This part closes one end of a model railway tank and anchors its two wire handrails.

1. The barrel is 33 mm across outside. Its bore is 30 mm at the mouth and narrows by 0.5° a side. A keyway at the bottom is 1.7 mm wide, 3.2 mm deep along the axis, and reaches 15.55 mm from the axis.
2. Two 0.8 mm wires come in from left and right, 5.3 mm above the axis and 4.7 mm outside the barrel's end face. Each bends toward the tank on a 1.6 mm radius, 0.45 mm from the centre line, and ends 0.7 mm outside the end face. Along each side of the barrel, four lugs hold the wire from above and below.
3. The wires must stay put when a finger pushes a rail up or down with 2 N.
4. The end should look like a tank's shallow convex head.
5. It is cemented in place and painted. 40,000 are needed a year.

The cap is moulded in polystyrene, so it cements to a barrel of the same plastic. It parts at the back of its 1 mm edge, where it meets the barrel's end face, and everything on its face draws along the axis.

The head rises 2 mm over a 1 mm edge, with a wall of 1.5 mm. A rim 4 mm long enters the bore with 0.1 mm of room all round for cement. The key at the bottom matters because the handrails must come out level.

Both wires share one slot, 1.9 × 1.0 mm. Side by side they take 1.7 × 0.8 mm, so they slip in but cannot move far up or down. A round wire could still turn in the slot and let its rail swing; the barrel's lugs stop that. The slot goes right through, because the wires end behind the 1.5 mm wall. A 4.2 mm square pad thickens the face round it, and a small hood stands over the wires.

CAD program (FreeCAD, mm):

```python
"""End cap; z = 0 is the barrel's end face, z points out of the tank and y points up."""

from math import radians, sqrt, tan

import FreeCAD as App
import Part
from FreeCAD import Vector

DRAFT, ROOT_R = 1, 0.4
TANK_R = 16.5
WALL = 1.5
RIM_L = 4
RIM_T = 1.1
CEMENT_GAP = 0.1
CAP_KEY_W, CAP_KEY_H, CAP_KEY_L = 1.6, 0.5, 3
CAP_RIM, CAP_CROWN, BRACKET_W, HOOK_SLOT = 1, 2, 4.2, (1.9, 1)
BRACKET_HOOD = [(0.55, 0), (1.95, 0), (1.7, 2), (0.6, 2)]
RAIL_Z = 5.3

X, Y, Z = Vector(1, 0, 0), Vector(0, 1, 0), Vector(0, 0, 1)


def slope(angle):
    return tan(radians(angle))


def arc(centre, start, end):
    """The shorter arc about this centre."""
    a, b = start - centre, end - centre
    return Part.Arc(start, centre + (a + b).normalize() * a.Length, end).toShape()


def drafted_block(width, depth, height, draft):
    """A block that narrows along y from its base, which is centred on the origin."""
    x, z, inset = width / 2, depth / 2, height * slope(draft)
    return Part.makeWedge(
        -x, 0, -z, -z + inset, -x + inset, x, height, z, z - inset, x - inset
    )


def cap_key(mouth, gap=0):
    """The key that clocks a cap in a bore of this radius, or with a gap its keyway; z = 0 is the mouth."""
    key = drafted_block(CAP_KEY_W + gap, 2 * CAP_KEY_H + gap, CAP_KEY_L + 2 * gap, DRAFT)
    return key.rotated(Vector(), X, -90).translated(Vector(0, -mouth, 0))


rim, lean, top = TANK_R - WALL - CEMENT_GAP, RIM_L * slope(DRAFT), CAP_RIM + CAP_CROWN
sphere_r = (TANK_R**2 + CAP_CROWN**2) / (2 * CAP_CROWN)
inside = Vector(rim - RIM_T, 0, 0.2)
foot = Vector(rim - RIM_T + lean, 0, -RIM_L)
crown, ceiling = Vector(0, 0, top), Vector(0, 0, top - WALL)

# Centre of the ceiling's arc, a little off the axis
chord = ceiling - inside
down = chord.cross(Y).normalize()
dome = (inside + ceiling) * 0.5 + down * sqrt(sphere_r**2 - (chord.Length / 2) ** 2)

# Root fillet between the rim's inner wall and the ceiling
wall = (inside - foot).normalize()
inward = wall.cross(Y)
offset = inside + inward * ROOT_R - dome
along = offset.dot(wall)
rise = -along + sqrt(along**2 - offset.dot(offset) + (sphere_r - ROOT_R) ** 2)
root = dome + offset + wall * rise
root_start = root - inward * ROOT_R
root_end = dome + (root - dome).normalize() * sphere_r

edge = Vector(TANK_R, 0, CAP_RIM)
sides = Part.makePolygon(
    [
        edge,
        Vector(TANK_R, 0, 0),
        Vector(rim, 0, 0),
        Vector(rim - lean, 0, -RIM_L),
        foot,
        root_start,
    ]
)
outline = Part.Wire(
    [arc(Vector(0, 0, top - sphere_r), crown, edge)]
    + sides.Edges
    + [
        arc(root, root_start, root_end),
        arc(dome, root_end, ceiling),
        Part.LineSegment(ceiling, crown).toShape(),
    ]
)
cap = Part.Face(outline).revolve(Vector(), Z, 360)
cap = cap.fuse(cap_key(TANK_R - WALL))

# Rail bracket: a square pad, an arched hood over the wire, and a slot for both hooks
pad = drafted_block(BRACKET_W, BRACKET_W, 1.1, 6)
pad = pad.rotated(Vector(), X, 90).translated(Vector(0, RAIL_Z, top - 0.8))

hood_half = BRACKET_W / 2 - 0.15
hood_points = [Vector(-hood_half, RAIL_Z + y, top + z) for y, z in BRACKET_HOOD]
hood = Part.Face(Part.makePolygon(hood_points + hood_points[:1])).extrude(X * (2 * hood_half))

arch = Part.makeCone(
    HOOK_SLOT[0] / 2 + 0.05, HOOK_SLOT[0] / 2 + 0.1, 2, Vector(0, RAIL_Z, top + 0.3)
)

slot_r = HOOK_SLOT[1] / 2
slot_x = HOOK_SLOT[0] / 2 - slot_r
a, b = Vector(-slot_x, -slot_r, 0), Vector(slot_x, -slot_r, 0)
c, d = Vector(slot_x, slot_r, 0), Vector(-slot_x, slot_r, 0)
slot_outline = Part.Wire(
    [
        Part.LineSegment(a, b).toShape(),
        Part.Arc(b, Vector(slot_x + slot_r, 0, 0), c).toShape(),
        Part.LineSegment(c, d).toShape(),
        Part.Arc(d, Vector(-slot_x - slot_r, 0, 0), a).toShape(),
    ]
)
slot = Part.Face(slot_outline).extrude(Z * (2 * top)).translated(Vector(0, RAIL_Z, 0))

result = cap.fuse(pad).fuse(hood).cut(arch).cut(slot).removeSplitter()
Part.show(result)
```
